We need the housing for the far bearing of a planer's cutter drum, which turns at 15,000 rpm.

Distances run outward from the machined outer face of the frame's side wall. That wall is about 6.5 mm thick at the axis, with a 38 mm bore on the drum's axis and an M4 thread 25 mm to the front and to the rear of it. The bearing is a 6200, 10 x 30 x 9 mm, pressed on the shaft. It lies from -5.8 to 3.2, and the shaft ends level with it. The other end of the drum is fixed axially, so this bearing must be free to slide a little as things warm up. Running load is under 100 N.

Wood dust flies on both sides. Another cover's lower edge passes 22 mm above the axis. Quantity: 12,000 a year.

The drum's axis lies true in the frame only if the bearing's seat is concentric with the spigot that centres the cover in the frame. I die cast the part in aluminium A380 and turn spigot, flange face and seat in one chucking.

The spigot is 37.98 mm across and 6 mm long, so it fills most of the wall's bore. The seat is 30 mm, a sliding fit for the outer ring. Its floor lies at 3.5, which leaves the bearing 0.3 mm to move. A relief of about 24 mm in the floor, 0.7 mm deeper, keeps shaft and inner ring from rubbing.

The outside is closed against dust by a low cap that rises to 6 mm. Two ears, 3.5 mm thick, reach out to the threads, with cored 4.8 mm holes. The flange reaches only 21 mm above the axis, so it passes under the neighbouring cover.

The model, in CadQuery:

```python
"""Bearing cover."""

import cadquery as cq

STOCK = 0.5
FAR_FACE = 94.5
B6200 = (10, 30, 9)
DRUM_FAR_BEARING = 88.7
PILOT_D, PILOT_L, EAR_T, EARS = 38, 6, 3.5, [(-25, 0), (25, 0)]  # far bearing cover

COVER_FLOOR = DRUM_FAR_BEARING + B6200[2] + 0.3 - FAR_FACE

# as cast; z runs outward from the far wall
ears = (
    cq.Sketch()
    .polygon([(-31, -5), (0, -17), (31, -5), (31, 5), (0, 17), (-31, 5), (-31, -5)])
    .vertices(cq.selectors.BoxSelector((-40, -20, -1), (40, 0, 1)))
    .fillet(5)
    .reset()
    .vertices(cq.selectors.BoxSelector((-40, 0, -1), (40, 20, 1)))
    .fillet(4)
    .reset()
)
back = cq.Workplane("XY", origin=(0, 0, -STOCK))
cover = (
    back.circle((PILOT_D + 4) / 2).extrude(EAR_T + STOCK, taper=1.5)
    .union(back.placeSketch(ears).extrude(EAR_T + STOCK, taper=3))
    .union(cq.Workplane("XY", origin=(0, 0, EAR_T)).circle(35 / 2).extrude(6 - EAR_T, taper=10))
    .cut(back.pushPoints(EARS).circle(4.8 / 2).extrude(EAR_T + STOCK, taper=2))
)

# mounting face and pilot
pilot = (
    cq.Workplane("XZ")
    .polyline([
        (0, 0),
        (PILOT_D / 2 - 0.01, 0),
        (PILOT_D / 2 - 0.01, 0.5 - PILOT_L),
        (PILOT_D / 2 - 0.5, -PILOT_L),
        (0, -PILOT_L),
    ])
    .close()
    .revolve(360, (0, 0, 0), (0, 1, 0))
)
cover = cover.cut(cq.Workplane("XY").circle(70 / 2).extrude(-10)).union(pilot)

# bearing seat, with a relief in its floor
cover = (
    cover
    .cut(cq.Workplane("XY", origin=(0, 0, -PILOT_L)).circle(B6200[1] / 2).extrude(COVER_FLOOR + PILOT_L))
    .cut(cq.Workplane("XY").circle(24 / 2).extrude(COVER_FLOOR + 0.7, taper=3))
)

result = cover
```
